Up to 30 N m from a hoist's hand wheel must pass through the hollow chain sheave to two 45-tooth gears (module 1.5, 20 degrees), 40 mm either side of the shaft's axis, which turn once for 6.4 turns of the shaft. Measured from the chain's plane, those gears lie at 58 to 68 mm; the sheave has two 15 mm needle bearings, ending 29.6 mm toward the wheel and 34.5 mm toward the gears, where a 24.5 mm counterbore begins at 35 mm. On the wheel side a keyed brake hub starts at 30.4 mm and pushes toward the gears with up to 3.3 kN, a clutch hub with a three-start Tr14 x 9 (P3) thread works between 63 and 86 mm, and a keyed 4 mm stop washer sits at 87 mm and must never come off; the shaft goes in from the gear side, greased, 3,000 a year.

Gear teeth and needle raceways both need a hard skin on a tough core, so the shaft is 20MnCr5, turned, milled, hobbed, case-hardened to 60 HRC and ground. The threads stay soft.

A ratio of 6.4 to 45 teeth means a 7-tooth pinion. A profile shift of 0.6 saves its roots from undercutting. The gears on either side push equally, so it can overhang its bearing. An 8.5 mm neck beside it, just under the tooth roots, lets the hob run out. The neck sees the highest torsion: 16 x 30,000 / (π x 8.5³) = 249 MPa.

Everything on the wheel side is 15 mm or less and passes through the 15 mm needles. A 24 mm collar stops the shaft at the counterbore's floor.

Two flats, 12 mm apart, run on over the brake thread. They key the brake hub, and their ends take its thrust at 3,300 / 18 = 180 MPa. An 8 mm square keys the stop washer, and an M8 thread with a 2 mm cross hole takes a castle nut and split pin.

CAD program (build123d, mm):

```python
"""Pinion shaft. Two flats run on over the thread; they key the brake hub, and their ends take its thrust. A square keys the check washer."""

from math import acos, cos, degrees, pi, radians, sin, tan
from build123d import *

PLAY = 0.2
SHEAVE_SHOULDER = 16.1
BALL_BEARING = (35, 62, 14)
SHAFT_NEEDLES = (15, 21, 12)
BEARING_END = SHEAVE_SHOULDER + BALL_BEARING[2]
DRIVE_PINION = (1.5, 7, 0.6, 14.6, 20)
COLLAR_AT = 35
COLLAR_T = 2.5
COLLAR_D = 24
NECK_D = 8.5
NECK_L = 6
WHEEL_AT = 58
WHEEL_W = 10
HUB_SEAT = BEARING_END + 0.3
HUB_FLATS = 12
BRAKE_THREAD, BRAKE_LEAD, BRAKE_PITCH, THREAD_ROOT, THREAD_TIP = 14, 9, 3, 0.25, 1.05  # ISO 2904 Tr14 x 9 (P3)
THREAD_AT, RELIEF, BACK_OFF = 56, 6, 60
CLUTCH_END = 84.5
CHECK_T = 4
SQUARE = 8
SQUARE_D = 10.4
STOP_AT, STOP_THREAD, SHAFT_END = CLUTCH_END + BRAKE_LEAD * BACK_OFF / 360 + 1, 8, 102
CASTLE_SLOT, SPLIT_PIN_D = 8, 2
SPLIT_PIN_AT = STOP_AT + CHECK_T + CASTLE_SLOT


def radial(radius, angle, centre=(0, 0)):
    return centre[0] + radius * cos(radians(angle)), centre[1] + radius * sin(radians(angle))


def turned(*points):
    """A half section of (radius, z) or (radius, z, fillet) points, revolved about Z."""
    with BuildPart() as part:
        with BuildSketch(Plane.XZ):
            add(rounded([(*point, 0)[:3] for point in points]))
        revolve(axis=Axis.Z)
    return part.part


def stepped(start, steps, ends=0.5):
    """Half section of a shaft with chamfered ends; each step is (diameter, z of its end), and a cone adds its diameter there."""
    points, z = [], start
    for d, end, *cone in steps:
        points, z = points + [(d / 2, z), ([d, *cone][-1] / 2, end)], end
    first, last = points[0][0], points[-1][0]
    return [(0, start), (first - ends, start), (first, start + ends), *dict.fromkeys(points[1:-1]), (last, z - ends), (last - ends, z), (0, z)]


def rounded(corners):
    """An outline from (x, y, radius) corners."""
    with BuildSketch() as outline:
        Polygon(*[c[:2] for c in corners], align=None)
        for x, y, radius in corners:
            if radius:
                fillet(outline.vertices().sort_by_distance((x, y, 0))[0], radius)
    return outline.sketch


def teeth(module, count, shift, tip_d, angle, backlash=0, root_play=0):
    """Outline of an involute gear with a tooth on +X."""
    pressure = radians(angle)
    base, root = module * count / 2 * cos(pressure), module * (count / 2 - 1.25 + shift) + root_play
    half = (pi / 2 + 2 * shift * tan(pressure) - backlash / module) / count + tan(pressure) - pressure
    low = max(base, root)
    radii = [low + (tip_d / 2 - low) * (k / 4) ** 2 for k in range(5)]
    flank = [(r, degrees(half - tan(acos(base / r)) + acos(base / r))) for r in radii]
    foot, land, pitch = flank[0][1], flank[-1][1], 360 / count
    tooth = [Edge.make_circle(tip_d / 2, start_angle=-land, end_angle=land), Edge.make_circle(root, start_angle=foot, end_angle=pitch - foot)]
    for side in (-1, 1):
        tooth.append(Edge.make_spline([Vector(radial(r, side * a)) for r, a in flank]))
        if root < base:
            tooth.append(Edge.make_line(radial(root, side * foot), radial(base, side * foot)))
    return Face(Wire.combine([edge.rotate(Axis.Z, k * pitch) for k in range(count) for edge in tooth], tol=1e-6)[0])


SCREW_ROOT = BRAKE_THREAD - BRAKE_PITCH - 2 * THREAD_ROOT
SQUARE_END = STOP_AT + CHECK_T - PLAY
SCREW_STEPS = [(STOP_THREAD, -SQUARE_END - 2.2), (6.2, -SQUARE_END), (SQUARE_D, -STOP_AT), (BRAKE_THREAD, -THREAD_AT - RELIEF)]
SHAFT_STEPS = [(SCREW_ROOT - 0.3, -THREAD_AT), (BRAKE_THREAD, 1.5 - THREAD_AT, SHAFT_NEEDLES[0]), (SHAFT_NEEDLES[0], COLLAR_AT),
               (COLLAR_D, COLLAR_AT + COLLAR_T), (DRIVE_PINION[3], WHEEL_AT - NECK_L, NECK_D), (NECK_D, WHEEL_AT)]
HUB_SECTION, CHECK_SECTION = (SHAFT_NEEDLES[0], HUB_FLATS, COLLAR_D), (SQUARE_D, SQUARE, SQUARE)


def brake_grooves(root_d, depth, start, end):
    """The three starts of the brake thread; they widen outward from the root, or inward if the depth is negative."""
    half, mouth = THREAD_TIP / 2, THREAD_TIP / 2 + abs(depth) * tan(radians(15))
    with BuildPart() as turn:
        with BuildSketch(Plane.XZ), Locations((root_d / 2, 0)):
            Polygon((0, -half), (depth, -mouth), (depth, mouth), (0, half), align=None)
        sweep(path=Edge.make_helix(BRAKE_LEAD, BRAKE_LEAD, root_d / 2), is_frenet=True)
    return [Pos(Z=k * BRAKE_PITCH) * turn.part for k in range(int((start - BRAKE_LEAD) // BRAKE_PITCH), int(end // BRAKE_PITCH) + 2)]


grooves = brake_grooves(SCREW_ROOT, 2, -STOP_AT, -THREAD_AT - RELIEF)
with BuildPart() as shaft:
    add(turned(*stepped(-SHAFT_END, SCREW_STEPS, ends=1)))
    for turn in grooves:
        add(turn, mode=Mode.SUBTRACT)
    add(turned(*stepped(-STOP_AT + 1, [*SHAFT_STEPS[:-1], (NECK_D, WHEEL_AT + 1)])))
    extrude(Pos(Z=WHEEL_AT) * teeth(*DRIVE_PINION), WHEEL_W)
    for (_, *across), shoulder, end in ((HUB_SECTION, HUB_SEAT, STOP_AT), (CHECK_SECTION, STOP_AT, SQUARE_END)):
        with BuildSketch(Plane.XY.offset(-shoulder)):
            Circle(COLLAR_D)
            Rectangle(*across, mode=Mode.SUBTRACT)
        extrude(amount=shoulder - end, mode=Mode.SUBTRACT)
    with Locations(Plane.YZ.shift_origin((0, 0, -SPLIT_PIN_AT))):
        Hole(SPLIT_PIN_D / 2)

result = shaft.part
```
